This pinion is the output of a servo's second gear: it carries a driven wheel and turns in two fixed bushes. Heights start at the underside of the wheel's 2 mm thick hub. The bushes have 1.2 mm bores, 1.6 mm long; the lower one ends at −0.1 mm and the upper one begins at 4.4 mm. Between 2.3 and 4.3 mm it drives a 33-tooth wheel of module 0.3, −0.55 profile shift, 6.15 mm away, at a ratio of 33:8. It passes 93 mN m at stall and runs at up to about 2,000 rpm, greased. Make 50,000 a year.

Eight teeth at module 0.3 have a root circle of only 1.98 mm. Running such a pinion on a 1.5 mm pin would leave 0.24 mm under the teeth, against a tooth force of 93 / 1.2 = 78 N. So it is solid, with a journal at each end.

It is turned from 16MnCr5 with both journals in one chucking, which keeps them in line. After hobbing and case-hardening, the journals are ground to 1.185 mm for 0.015 mm of play. Each is 1.5 mm long, so it ends short of the bush's far end.

The toothed body is 4.3 mm long and has 0.1 mm to each bush. Its lowest 2 mm is turned down from 3.2 to 2.7 mm; the hub presses onto these shortened teeth and stops at the step. A profile shift of +0.55 prevents undercut and balances the wheel's −0.55.

CAD program (CadQuery, mm):

```python
"""Second pinion. Solid, with a journal at each end. The stub's foot is z = 0."""

from math import acos, cos, pi, radians, sin, tan
import cadquery as cq

Z_DECK = 14.6
PLAY = 0.05
LEAD_IN = 0.2


class Teeth:
    """Involute spur teeth. tip_d is the turned blank; thinning comes off each tooth, for backlash."""

    def __init__(self, module, count, shift, tip_d, thinning, pressure_angle=20):
        self.module = module
        self.count = count
        self.shift = shift
        self.tip_d = tip_d
        self.thinning = thinning
        self.pressure_angle = pressure_angle

    @property
    def pitch_d(self):
        return self.module * self.count

    @property
    def root_d(self):
        return self.module * (self.count - 2.5 + 2 * self.shift)


SECOND_PINION = Teeth(0.3, 8, 0.55, 3.2, 0.01)
FIRST_FACE, SECOND_FACE, THIRD_FACE, OUTPUT_FACE = 1.0, 1.2, 2.0, 3.4
SECOND_STUB_D = 2.7
BREAK = 0.1
HAT_TOP = 2.0
RUN_PLAY = 0.015
ARBOR_BORE_D, ARBOR_L = 1.2, 1.5  # the second pinion is cut on its own arbor, which runs in a bush at each end
ARBOR_D = ARBOR_BORE_D - RUN_PLAY
BUSH_L = 1.6
GEAR_GAP = 0.3
Z_LOWER_BUSH = Z_DECK + 0.6
Z_FIRST = Z_LOWER_BUSH + BUSH_L + PLAY
Z_SECOND = Z_FIRST + FIRST_FACE + GEAR_GAP
Z_THIRD = Z_SECOND + SECOND_FACE + GEAR_GAP
Z_OUTPUT_WHEEL = Z_THIRD + PLAY
Z_THIRD_WHEEL = Z_OUTPUT_WHEEL + OUTPUT_FACE + GEAR_GAP
Z_SECOND_PINION = Z_THIRD_WHEEL - GEAR_GAP - HAT_TOP
Z_GEARS_TOP = Z_THIRD_WHEEL + THIRD_FACE


def tooth_gap(teeth, length):
    """The involute gap that the hob takes from a blank, with a round root, centred on +X."""
    angle = radians(teeth.pressure_angle)
    base_r, root_r, outer_r = teeth.pitch_d / 2 * cos(angle), teeth.root_d / 2, teeth.tip_d / 2 + 0.02
    thickness = teeth.module * (pi / 2 + 2 * teeth.shift * tan(angle)) - teeth.thinning
    foot_r = root_r + 0.2 * teeth.module
    start_r = max(foot_r, base_r)

    def on_flank(r):
        roll = acos(min(base_r / r, 1))
        half_gap = pi / teeth.count - thickness / teeth.pitch_d - tan(angle) + angle + tan(roll) - roll
        return (r * cos(half_gap), r * sin(half_gap))

    foot, flank = on_flank(foot_r), [on_flank(start_r + (outer_r - start_r) * k / 4) for k in range(5)]
    other_flank = [(x, -y) for x, y in reversed(flank)]
    return (
        cq.Workplane("XY")
        .moveTo(foot[0], -foot[1])
        .threePointArc((root_r, 0), foot)
        .lineTo(*flank[0])
        .spline(flank[1:], includeCurrent=True)
        .lineTo(outer_r + 0.1, 0)
        .lineTo(*other_flank[0])
        .spline(other_flank[1:], includeCurrent=True)
        .close()
        .extrude(length)
    )


def pinion_section(teeth, length, stub_d, stub_l):
    """A pinion's blank, stub down, as (diameter, z) pairs."""
    foot = [(stub_d - 2 * BREAK, 0), (stub_d, BREAK), (stub_d, stub_l), (teeth.tip_d, stub_l)]
    return [(0, 0), *foot, (teeth.tip_d, length - BREAK), (teeth.tip_d - 2 * BREAK, length), (0, length)]


SECOND_PINION_L = Z_GEARS_TOP - Z_SECOND_PINION

section = pinion_section(SECOND_PINION, SECOND_PINION_L, SECOND_STUB_D, HAT_TOP)
gear = (
    cq.Workplane("XZ")
    .polyline([(d / 2, z) for d, z in section])
    .close()
    .revolve(360, (0, 0, 0), (0, 1, 0))
)

gap = tooth_gap(SECOND_PINION, SECOND_PINION_L)
for i in range(SECOND_PINION.count):
    gear = gear.cut(gap.rotate((0, 0, 0), (0, 0, 1), (i + 0.5) * 360 / SECOND_PINION.count))

arbor = (
    cq.Workplane("XY", origin=(0, 0, -ARBOR_L))
    .circle(ARBOR_D / 2)
    .extrude(SECOND_PINION_L + 2 * ARBOR_L)
)
result = gear.union(arbor).faces("<Z or >Z").edges().chamfer(LEAD_IN)
```
